Two of these links per toy gripper, 40,000 a year, carry the push of a slider to the cranks that swing the jaws. Each joins two upright 2 mm pins, 40 mm apart along the link, turns on both, and slopes, since the slider's end sits 1.9 mm higher than the crank's. The push reaches 8 N, and with the jaws shut a neighbouring pin head 3.6 mm across stands beside the link at almost the same height, its centre 6.7 mm from the line between the pins and 12 mm from the crank's end.

A straight link 7 mm wide would pass the neighbouring pin head with only 6.7 − 3.5 − 1.8 = 1.4 mm to spare. This one bows 6 mm away from it, which leaves about 6 mm.

The bow adds bending: 8 N × 6 mm = 48 N mm on a 7 × 2.5 mm section is 2.4 MPa, plus 0.5 MPa of direct compression. Plywood 2.5 mm thick carries that easily, and the laser cuts a curve as readily as a straight edge.

Both holes are 2.2 mm, because the link turns at both ends. The slope is 2.8°, which shifts the hole by 0.12 mm through the thickness. The 0.2 mm of clearance takes that up, so the link does not bind on upright pins. Each hole has 2.4 mm of wood around it.

The model, in FreeCAD:

```python
"""Curved rod."""

import FreeCAD as App
import Part
from FreeCAD import Vector

PLY = 2.5  # basswood plywood, as sold for model kits
PIN_D = 2
RUNNING_HOLE = PIN_D + 0.2
CURVED_CHORD, CURVED_RISE, CURVED_WIDTH = 40, 6, 7

# middle arc, sagging below its chord
half_width = CURVED_WIDTH / 2
radius = ((CURVED_CHORD / 2) ** 2 + CURVED_RISE ** 2) / (2 * CURVED_RISE)
center = Vector(CURVED_CHORD / 2, radius - CURVED_RISE, 0)
start = Vector(0, 0, 0)
middle = Vector(CURVED_CHORD / 2, -CURVED_RISE, 0)
end = Vector(CURVED_CHORD, 0, 0)

# across the rod at each end, pointing away from the arc's center
across_start = (start - center) * (half_width / radius)
across_end = (end - center) * (half_width / radius)
across_middle = Vector(0, -half_width, 0)

# tips of the round ends
tip_start = start + Vector(across_start.y, -across_start.x, 0)
tip_end = end + Vector(-across_end.y, across_end.x, 0)

outline = Part.Wire([
    Part.Arc(start + across_start, middle + across_middle, end + across_end).toShape(),
    Part.Arc(end + across_end, tip_end, end - across_end).toShape(),
    Part.Arc(end - across_end, middle - across_middle, start - across_start).toShape(),
    Part.Arc(start - across_start, tip_start, start + across_start).toShape(),
])
rod = Part.Face(outline).extrude(Vector(0, 0, PLY))

for position in (start, end):
    rod = rod.cut(Part.makeCylinder(RUNNING_HOLE / 2, PLY + 2, position - Vector(0, 0, 1)))

result = rod
Part.show(result)
```
